The carriage joins guide, ball nut and payload of a linear axis. Heights are from the mounting face, lengths from its middle.
- Guide block: 20 wide, 40 long, top at 14.5; M3 threads at ±7.5, ±8. Its rail, 9 wide, runs on under the carriage's front, top at 10.
- Ball nut, axis at 20: seats 27.5 forward; pilot 15 x 2, then M14 x 1 to 7 long. In line with the guide within 0.04. An 8 mm screw runs on through.
- Body around it: 21 wide inside, 23.2 from 12.3 to 18.9; roof inside at 29.3; slot 11.4 in its top, at 32.
- Payload face at 38: M3 at ±11.25, ±12.5; 2 mm dowels at ±11.25.
- A sealing strip 16 wide passes over the middle, underside at 35.7, falling on R100.
- Two strip ramps and a cover snap on. Magnets 4 x 2 in both flanks at 20.8. A switch flag on either side of the bridge: M1.6 at ±9, 34.05 high.
- An end stop 15 across meets its back 23.5 behind.
- 300 N vertical, 150 N sideways, 1.3 Nm roll, all about the guide's middle: a side load higher up adds roll.
- 6,000 a year.

The shape follows from the slot: a body inside, a neck 10.2 mm wide through the slot, 0.6 mm clear a side, and a bridge above it that carries two lands. Between the lands the bridge is only 34.5 mm high, so the strip passes over it under the payload plate.

That is a job for die casting, in A380. It parts at its middle and tapers to both ends, where cores form the screw's passage and the sockets for the ramps.

The block's seat and a shoulder beside it are milled first. The nut's pilot is bored from these two, which is how 0.04 mm is held. The seat's front corner is rounded to R2.5.

The bridge covers the block's screws. They go in through side windows, 9.4 x 8.5 mm, and a key reaches them through 2.7 mm holes from above.

The payload threads run through land and pad, 5.4 mm. Screws may go in 5 mm; longer than 6 mm, they would scrape the body.

CAD program (build123d, mm):

```python
"""Carriage."""

import math
from build123d import *

SIZE = 32  # width and height of the body around the carriage
AXIS_Z = 20
DRAFT, DIE_DRAFT, CORE_DRAFT, CAST_R = 1, 1.5, 2, 0.6
SWITCH_Z = 20.8
DOWEL_D = 2
DOWEL_DRILL_D = 1.85
DOWEL_UNREAMED = 0.55
DOWEL_LEAD = 0.15
RAIL_Z = 4.5
BLOCK_W = 20
BLOCK_L = 40
BLOCK_H = 10
BLOCK_HOLE_X, BLOCK_HOLE_Y = 7.5, 8
BLOCK_HOLES = [(side * BLOCK_HOLE_X, way * BLOCK_HOLE_Y) for side in (-1, 1) for way in (-1, 1)]
BLOCK_TOP = RAIL_Z + BLOCK_H
BLOCK_SCREW_L = 6
M3_CLEAR = 3.4
STOCK = 0.3  # left on a side of cast bores
LEAD_IN = 0.3
NUT_THREAD_D, NUT_PITCH, NUT_NOSE_L = 14, 1, 7  # its mounting thread
NUT_PILOT_D, NUT_PILOT_L = 15, 2
BODY_R, BODY_FRONT, BODY_BACK = 9.8, 27.5, 23.5  # the nut seats on its front; its back meets the end stop
FOOT, FOOT_L = (22.2, 13.1, 18.4, 0.5), 30  # width, bottom, top, radius; its edge at +x is the guide block's datum shoulder
SEAT_FRONT, SEAT_R, SEAT_STOCK = BODY_FRONT - NUT_NOSE_L, 2.5, 0.8  # the milled seat of the guide block; its corner clears the block's return cap
PILOT_DEEP, CARRIAGE_THREAD, CARRIAGE_CORE = NUT_PILOT_L + 0.5, 9, 10.6
PASSAGE_W = 9  # the screw's passage, open toward the guide block
NECK_W, BRIDGE_W, BRIDGE_L, BRIDGE_Z = 10.2, 22.5, 30, 32.4
BRIDGE_TOP, BRIDGE_FALL = 34.5, 1.5  # it falls toward both ends, under the strip's wave
LAND_X, LAND_W, LAND_L, LAND_R, LAND_TOP = 11.25, 4.7, 38, 0.8, 38
LAND_INSIDE, LAND_OUTSIDE, LAND_Z, LAND_MILLED_Z, LAND_STOCK = 8.4, 13.8, 34.1, 35.9, 0.6  # a land as cast, under the cover
LAND_HOLES = [(side * LAND_X, y) for side in (-1, 1) for y in (-12.5, 12.5)]  # M3 through land and pad, for payload screws that go in 5 deep
LAND_DOWEL_DEEP = 3.5
RELIEF_Y, RELIEF_L, RELIEF_DEEP = 6, 7, 0.4
PAD_SPAN, PAD_L, PAD_TOP = 30.5, BRIDGE_L, 35.7
FLAG_Y, FLAG_Z, FLAG_THREAD, FLAG_DRILLED = 9, (BRIDGE_Z + PAD_TOP) / 2, 3, 4.2  # M1.6, for a switch flag
BLOCK_SCREW_Z, KEY_HOLE_D = BLOCK_TOP + 3.5, 2.7  # the key reaches the block's screws through the bridge
WINDOW_L, WINDOW_H, WINDOW_R = 9.4, 8.5, 1.7  # the screws themselves go in from the sides
MAGNET_D, MAGNET_T, MAGNET_FLOOR = 4, 2, 7.5
SOCKET_W, SOCKET_H, SOCKET_Z = 4.4, 3.2, 31.5  # mouth of the cored socket for a ramp's clip
CATCH_W, CATCH_L, CATCH_R = 7.2, 6, 1.25  # the window in which both clips catch
COVER_L = 60
UP = (Align.CENTER, Align.CENTER, Align.MIN)
DOWN = (Align.CENTER, Align.CENTER, Align.MAX)


def across(y, z=0):
    """The plane across the axis at y; its normal points forward, to -y."""
    return Plane((0, y, z), x_dir=(1, 0, 0), z_dir=(0, -1, 0))


def panel(width, bottom, top, radius, x=0):
    """A rounded rectangle between two heights."""
    with BuildSketch(mode=Mode.PRIVATE) as shape:
        with Locations((x, (bottom + top) / 2)):
            RectangleRounded(width, top - bottom, radius)
    return shape.sketch


def disc(d, x=0, z=0):
    with BuildSketch(mode=Mode.PRIVATE) as shape:
        with Locations((x, z)):
            Circle(d / 2)
    return shape.sketch


def drafted(outline, plane, reach, angle=DRAFT):
    """The outline extruded from the plane, narrowing as it goes; a negative angle widens it."""
    with BuildPart(mode=Mode.PRIVATE) as prism:
        with BuildSketch(plane):
            add(outline)
        way = plane.z_dir * math.copysign(1, reach)
        extrude(amount=abs(reach), dir=way)
        draft(prism.faces().filter_by(plane, reverse=True), Plane(plane.origin, z_dir=way), angle)
    return prism.part


def turned(outline):
    """A solid of revolution about z through points (radius, z)."""
    with BuildPart(mode=Mode.PRIVATE) as solid:
        with BuildSketch(Plane.XZ):
            with BuildLine():
                Polyline(outline, close=True)
            make_face()
        revolve(axis=Axis.Z)
    return solid.part


def dowel_hole(d, reamed):
    """A chamfered blind hole under z = 0, drilled a little deeper than it is reamed."""
    drill, drilled = DOWEL_DRILL_D / 2, reamed + DOWEL_UNREAMED
    return turned([(0, 0), (d / 2 + DOWEL_LEAD, 0), (d / 2, -DOWEL_LEAD), (d / 2, -reamed), (drill, -reamed), (drill, -drilled), (0, -drilled)])


def socket_mouth(play=0):
    return panel(SOCKET_W - 2 * play, SOCKET_Z - SOCKET_H / 2 + play, SOCKET_Z + SOCKET_H / 2 - play, 0.75 - play)


def screw_passage():
    """The core that comes from the carriage's back and ends behind the nut's seat."""
    with BuildSketch(mode=Mode.PRIVATE) as arch:
        SlotCenterPoint((0, BLOCK_TOP), (0, AXIS_Z), PASSAGE_W)
    return drafted(arch.sketch, across(STOCK - SEAT_FRONT), -SEAT_FRONT - BODY_BACK, -DRAFT)


def carriage_casting():
    """Parted at y = 0: every feature tapers from there toward both ends."""
    with BuildSketch(mode=Mode.PRIVATE) as body:
        with BuildLine():
            Polyline((-BODY_R, AXIS_Z), (-BODY_R, BLOCK_TOP - SEAT_STOCK), (BODY_R, BLOCK_TOP - SEAT_STOCK), (BODY_R, AXIS_Z))
            CenterArc((0, AXIS_Z), BODY_R, 0, 180)
        make_face()
        fillet(body.vertices().group_by(Axis.Y)[0], 2.5)
    with BuildSketch(mode=Mode.PRIVATE) as barrel:  # the front has a full wall all round the nut's nose
        add([body.sketch, disc(2 * BODY_R, 0, AXIS_Z)])
    with BuildSketch(mode=Mode.PRIVATE) as tee:  # the neck rises through the slot; the bridge spreads under the lifted strip
        add(panel(NECK_W, AXIS_Z, BRIDGE_TOP - 0.5, 0.5))
        add(panel(BRIDGE_W, BRIDGE_Z, BRIDGE_TOP + 1, 0.3))
        fillet(tee.vertices().sort_by_distance((0, BRIDGE_Z, 0))[:2], CAST_R)
    features = [(panel(*FOOT), FOOT_L)]
    land_w, pad_w = LAND_OUTSIDE - LAND_INSIDE, PAD_SPAN / 2 - LAND_INSIDE
    for side in (-1, 1):
        features.append((panel(land_w, LAND_Z, LAND_TOP + LAND_STOCK, 0.4, side * (LAND_INSIDE + land_w / 2)), LAND_L + 2 * STOCK))
        features.append((panel(pad_w, BRIDGE_Z, PAD_TOP, 0.4, side * (LAND_INSIDE + pad_w / 2)), PAD_L))
    front = BODY_FRONT + STOCK
    with BuildPart(mode=Mode.PRIVATE) as casting:
        add([drafted(tee.sketch, across(0), way * BRIDGE_L / 2) for way in (-1, 1)])
        for way in (-1, 1):
            split(bisect_by=Plane.XY.offset(BRIDGE_TOP).rotated((way * BRIDGE_FALL, 0, 0)), keep=Keep.BOTTOM)
        add([drafted(barrel.sketch, across(0), front), drafted(body.sketch, across(0), -BODY_BACK)])
        for outline, length in features:
            add([drafted(outline, across(0), way * length / 2) for way in (-1, 1)])
        add(screw_passage(), mode=Mode.SUBTRACT)
        add(drafted(disc(NUT_THREAD_D - NUT_PITCH - 2 * STOCK), across(-front, AXIS_Z), -NUT_NOSE_L - 2 * STOCK, CORE_DRAFT), mode=Mode.SUBTRACT)
        for way in (-1, 1):  # cores through the neck
            add(drafted(socket_mouth(), across(way * BRIDGE_L / 2), way * BRIDGE_L / 2, DIE_DRAFT), mode=Mode.SUBTRACT)
    return casting.part


with BuildPart() as carriage:
    add(carriage_casting())
    split(bisect_by=Plane.XY.offset(LAND_TOP), keep=Keep.BOTTOM)
    split(bisect_by=across(-BODY_FRONT), keep=Keep.BOTTOM)
    with BuildSketch(Plane.XY.offset(BLOCK_TOP)):  # seat of the guide block, with the shoulder for its datum side
        add(panel(SIZE, -SEAT_FRONT, BLOCK_L, SEAT_R, (BLOCK_W - SIZE) / 2))
    extrude(amount=-BLOCK_H, mode=Mode.SUBTRACT)
    with BuildSketch(Plane.XY.offset(LAND_MILLED_Z)):  # flanks and ends of the lands
        Rectangle(SIZE, COVER_L)
        with GridLocations(2 * LAND_X, 0, 2, 1):
            RectangleRounded(LAND_W, LAND_L, LAND_R, mode=Mode.SUBTRACT)
    extrude(amount=LAND_TOP - LAND_MILLED_Z, mode=Mode.SUBTRACT)
    with Locations((0, 0, LAND_TOP)):
        with Locations(LAND_HOLES):
            CounterSinkHole(1.5, 1.7, LAND_TOP - BRIDGE_Z, 90)
        with GridLocations(2 * LAND_X, 0, 2, 1):
            add(dowel_hole(DOWEL_D, LAND_DOWEL_DEEP), mode=Mode.SUBTRACT)
        with Locations((LAND_X, RELIEF_Y), (-LAND_X, -RELIEF_Y)):
            Box(LAND_W + 1, RELIEF_L, RELIEF_DEEP, align=DOWN, mode=Mode.SUBTRACT)
    with BuildSketch(Plane.YZ):  # windows for the screws of the guide block
        add([panel(WINDOW_L, BLOCK_SCREW_Z, BLOCK_SCREW_Z + WINDOW_H, WINDOW_R, way * BLOCK_HOLE_Y) for way in (-1, 1)])
    extrude(amount=SIZE / 2, both=True, mode=Mode.SUBTRACT)
    with Locations((0, 0, BLOCK_SCREW_Z)), Locations(BLOCK_HOLES):
        Cylinder(M3_CLEAR / 2, BLOCK_SCREW_L, align=DOWN, mode=Mode.SUBTRACT)
        Cylinder(KEY_HOLE_D / 2, LAND_TOP - BLOCK_SCREW_Z, align=UP, mode=Mode.SUBTRACT)
    with Locations(across(-BODY_FRONT, AXIS_Z)):  # pilot and thread for the nut's nose
        Cone(NUT_PILOT_D / 2, NUT_PILOT_D / 2 + LEAD_IN, LEAD_IN, align=DOWN, mode=Mode.SUBTRACT)
        Hole(NUT_PILOT_D / 2, PILOT_DEEP)
        Hole(NUT_THREAD_D / 2, CARRIAGE_THREAD)
        Hole((NUT_THREAD_D - NUT_PITCH) / 2, CARRIAGE_CORE)
    with BuildSketch(Plane.XY.offset(SOCKET_Z - SOCKET_H / 2)):
        RectangleRounded(CATCH_W, CATCH_L, CATCH_R)
    extrude(amount=LAND_TOP - SOCKET_Z, mode=Mode.SUBTRACT)
    for side in (-1, 1):
        with Locations(Plane((side * MAGNET_FLOOR, 0, SWITCH_Z), z_dir=(side, 0, 0))):
            Cylinder(MAGNET_D / 2 + 0.05, 2 * MAGNET_T, align=UP, mode=Mode.SUBTRACT)
        with Locations([Plane((side * PAD_SPAN / 2, y, FLAG_Z), z_dir=(side, 0, 0)) for y in (-FLAG_Y, FLAG_Y)]):
            Hole(0.8, FLAG_THREAD)
            Hole(0.625, FLAG_DRILLED)

result = carriage.part
```
